- Joins a motor to a worm-gear housing, centres both, shuts in the worm's bearing and clamps the cover's floor.
- Datum: the housing's flat top on the motor's axis; up is positive, in mm.
- Housing: 28 bore, with the bearing's outer ring ending at -2.5; the seat round it is 33.5 across. Three M4 threads at 21 radius, at 60, 180 and 300°.
- Cover floor: hole 33.5, top to be held at 3.7 over a gasket; the room above is 63 wide.
- Worm head: 15 diameter, up to 7.5, with a circlip 18.7 across. Its slot, open from 2.5 to 7.5, takes the motor's 3 mm cross pin, 5.7 below the motor's face.
- Motor: 0.9 kg, 61.5 across, spigot 22 x 2; two M4 bolts at 25 radius, 90 and 270°, reach 6 past its face.
- Worm thrust 390 N; motor torque 0.5 N m. 5,000 a year.

The seats here are concentric, so the plate is turned from 6061-T6, with spigot and bore in one chucking.

Below, a 27.97 spigot enters the housing's bore and stops 0.05 mm above the bearing's outer ring, which traps the bearing without loading it. Its 24.5 opening clears the inner ring and circlip. Above that a 33 mm hub, 3.7 high, sits metal to metal on the housing. The rim beside it presses the cover's floor to a fixed height, so the plastic can't change the motor's position.

The rim is 61 across and 6.5 thick. That gives the 6 mm of tie bolt its full thread and puts the motor's face at 10.2, with the cross pin inside the worm's slot. The bore narrows to 22 for the motor's spigot and still clears the worm's head.

The three M4 screws are countersunk, because the motor sits flat over them. They share the worm's upward thrust, 130 N each.

The part in OpenSCAD (millimetres):

```openscad
// Motor plate. Its spigot centres the motor and shuts in the worm's bearing. Its hub seats on metal, while its rim clamps cover and gasket.
// The part's z = 0 is the rim's underside, 3.7 above the housing's top. Names in _Z are heights above the screw's axis, which lies 29 below that top.

$fn = 180;
eps = 0.01;

NECK_TOP_Z = 29;
PLATE_SCREW_R = 21;
PLATE_SCREW_ANGLES = [60, 180, 300];
WORM_BEARING_OD = 28;
WORM_BEARING_W = 7;
WORM_BEARING_Z = 19.5;
WORM_SHOULDER_D = 24.5;
CLIP_Z = WORM_BEARING_Z + WORM_BEARING_W;
GASKET_FITTED = 1.2;
WALL = 2.5;
FLOOR_HOLE_D = 33.5;
M4_CLEAR = 4.5;
COVER_Z = NECK_TOP_Z + GASKET_FITTED;
MOTOR_SPIGOT_D = 22;
TIE_R = 25;
PLATE_D = 61;
PLATE_T = 6.5;
PLATE_Z = COVER_Z + WALL;
PLATE_SCREWS = [for (a = PLATE_SCREW_ANGLES) PLATE_SCREW_R * [cos(a), sin(a)]];
TIE_BOLTS = [[0, TIE_R], [0, -TIE_R]];

HUB_H = PLATE_Z - NECK_TOP_Z;
PLATE_HUB_D = FLOOR_HOLE_D - 0.5;
PLATE_END = CLIP_Z + 0.05 - PLATE_Z;
PLATE_UNDER = [
    [WORM_BEARING_OD - 0.63, PLATE_END],
    [WORM_BEARING_OD - 0.03, PLATE_END + 0.3],
    [WORM_BEARING_OD - 0.03, -HUB_H],
    [PLATE_HUB_D, -HUB_H],
    [PLATE_HUB_D, 0],
    [PLATE_D - 1, 0],
    [PLATE_D, 0.5]
];
PLATE_BORE = [
    [MOTOR_SPIGOT_D, PLATE_T],
    [MOTOR_SPIGOT_D, PLATE_END + 3],
    [WORM_SHOULDER_D, PLATE_END + 2],
    [WORM_SHOULDER_D, PLATE_END]
];
SINK_D = 9.4;

// A half section through [diameter, z] points, to be revolved.
module half(points) {
    polygon([for (p = points) [p[0] / 2, p[1]]]);
}

// A through hole with a 90 degree countersink in the plate's top.
module countersunk_hole(d, sink_d) {
    sink_h = (sink_d - d) / 2;
    translate([0, 0, -eps])
        cylinder(d = d, h = PLATE_T + 2 * eps);
    translate([0, 0, PLATE_T - sink_h])
        cylinder(r1 = d / 2, r2 = sink_d / 2 + eps, h = sink_h + eps);
}

difference() {
    rotate_extrude()
        half(concat(PLATE_UNDER, [[PLATE_D, PLATE_T]], PLATE_BORE));
    for (p = PLATE_SCREWS)
        translate(p)
            countersunk_hole(M4_CLEAR, SINK_D);
    for (p = TIE_BOLTS)
        translate([p[0], p[1], -eps])
            cylinder(r = 2, h = PLATE_T + 2 * eps);
}
```
